This part is the wall, mouth and scale of a 10 mL measuring cylinder; 50,000 are needed yearly. Its datum is the top of the foot's collar: borosilicate glass 3.3, 16 mm outside, 12.6 mm inside, joined permanently without glue. The foot holds 0.19 mL below the datum, and one of its corners marks the pouring side.

The rim, at most 129 mm up, must take 10 N sideways. Liquid must pour without running down the outside.

Mark every millilitre from 1 to 11, with steps of 0.15 mL or finer between. Lines are at most 0.4 mm wide, at least 1 mm apart between centres, and end 20 mm or more below the rim. Users read the bottom of the meniscus, which has about 0.145 mL above it, and must see when their eye is level. Solvents, acids, brushing and 121 °C steam must not remove the marks.

The collar sets the 1.7 mm wall, and fusing to it without glue takes the same borosilicate glass. Drawn tube is cut to 109.8 mm and fire-polished at the rim. At the datum, 10 N gives 10 × 109.8 / 247 = 4.4 MPa, under the 7 MPa I allow.

A millilitre rises 8.02 mm in this bore. Eight steps of 0.125 mL put the lines 1.002 mm apart; ten would put them at 0.8 mm. The millilitre lines are full rings, whose front and back merge when the eye is level. Levels allow for the foot's 0.19 mL and the meniscus, and the top ring is 24.3 mm below the rim. The lines are fired enamel, 0.25 mm wide; the 0.02 mm recess only shows their place.

The spout is a V pushed out of the reheated rim. It projects 2.2 mm to throw the stream clear, and keeps 1.4 mm of wall at its nose.

The model, in CadQuery:

```python
"""Tube."""

import cadquery as cq
from math import cos, degrees, hypot, pi, radians, sin, tan

HEIGHT = 120  # ISO 4788 tall form, 10 mL: 140 at most
TUBE_D = 16
WALL = 1.7  # glass apparatus: 1.2 at least
BORE = TUBE_D - 2 * WALL
RIM_R = 0.6  # fire-polished
FLOOR = 8.5
FLOOR_R = WALL
FOOT_H = FLOOR + FLOOR_R  # a collar of the tube's own section, so that the seam melts right through
TUBE_H = HEIGHT - FOOT_H
SPOUT_OUT = 2.7
SPOUT_H = 4.2
SPOUT_NOSE_R = 3.2
SPOUT_FLANK = 35  # half the angle of the V
SPOUT_BLEND_R = 3
RINGS = 11  # one past the capacity; they run on round the back
DIVISIONS = 8  # 0.125 mL and 1 mm a line, where ISO 4788 has 0.2 mL
MENISCUS_ML = 0.145  # water that stands above the bottom of the meniscus in this bore
LINE_W = 0.25
LINE_DEPTH = 0.02  # the lines are enamel fired on unbroken glass, and are sunk in the model only
TICK_L = 4.5
BORE_AREA = pi * BORE**2 / 4
ML_RISE = 1000 / BORE_AREA
FLOOR_FILLET_VOLUME = pi * FLOOR_R**2 * (BORE * (1 - pi / 4) - FLOOR_R * (5 / 3 - pi / 2))
COLLAR_ML = (BORE_AREA * FLOOR_R - FLOOR_FILLET_VOLUME) / 1000  # what the foot holds below the seam


def line_level(ml):
    """The height of a line's middle above the seam, such that its upper edge reads ml."""
    return (ml - COLLAR_ML - MENISCUS_ML) * ML_RISE - LINE_W / 2


RING_LEVELS = [line_level(ml) for ml in range(1, RINGS + 1)]
TICK_LEVELS = [line_level(ml + k / DIVISIONS) for ml in range(1, RINGS) for k in range(1, DIVISIONS)]


def spout_wedge(inset):
    """A round-nosed V that leans out toward -x: the spout's outside, or its channel one wall in."""
    flank = radians(SPOUT_FLANK)
    nose_r = SPOUT_NOSE_R - inset
    nose_x = -TUBE_D / 2 - SPOUT_OUT + SPOUT_NOSE_R
    apex_x = nose_x - nose_r / sin(flank)
    back_x = -TUBE_D / 4
    half_w = (back_x - apex_x) * tan(flank)
    tangent_x, tangent_y = nose_x - nose_r * sin(flank), nose_r * cos(flank)
    slope = cq.Vector(SPOUT_OUT, 0, -SPOUT_H)
    vee = (
        cq.Workplane("XY", origin=(0, 0, TUBE_H))
        .moveTo(back_x, half_w)
        .lineTo(tangent_x, tangent_y)
        .threePointArc((nose_x - nose_r, 0), (tangent_x, -tangent_y))
        .lineTo(back_x, -half_w)
        .close()
    )
    return cq.Workplane(obj=cq.Solid.extrudeLinear(vee.val(), [], slope * 1.5))


def spout_edges(body, diameter):
    """The curves below the rim where the spout meets the round wall of this diameter."""

    def on_wall(edge):
        start = edge.startPoint()
        return (
            RIM_R < edge.Center().z < TUBE_H - RIM_R
            and abs(hypot(start.x, start.y) - diameter / 2) < 1e-3
        )

    return body.edges("not %LINE").filter(on_wall)


spout, channel = spout_wedge(0), spout_wedge(WALL)

# Outside and spout
tube = cq.Workplane("XY").circle(TUBE_D / 2).extrude(TUBE_H).union(spout)
tube = spout_edges(tube, TUBE_D).fillet(SPOUT_BLEND_R)

# Bore, open at both ends
tube = tube.cut(cq.Workplane("XY").circle(BORE / 2).extrude(TUBE_H)).cut(channel)
tube = spout_edges(tube, BORE).fillet(SPOUT_BLEND_R + WALL)

# Rim
tube = tube.faces(">Z").edges().fillet(RIM_R)

# A ring at each millilitre, and short lines across the front
for levels, arc in (RING_LEVELS, 360), (TICK_LEVELS, degrees(2 * TICK_L / TUBE_D)):
    lines = (
        cq.Workplane("XZ")
        .transformed(rotate=(0, -90 - arc / 2, 0))
        .pushPoints([(TUBE_D / 2, z) for z in levels])
        .rect(2 * LINE_DEPTH, LINE_W)
        .revolve(arc, (0, 0, 0), (0, 1, 0))
    )
    tube = tube.cut(lines)

result = tube
```
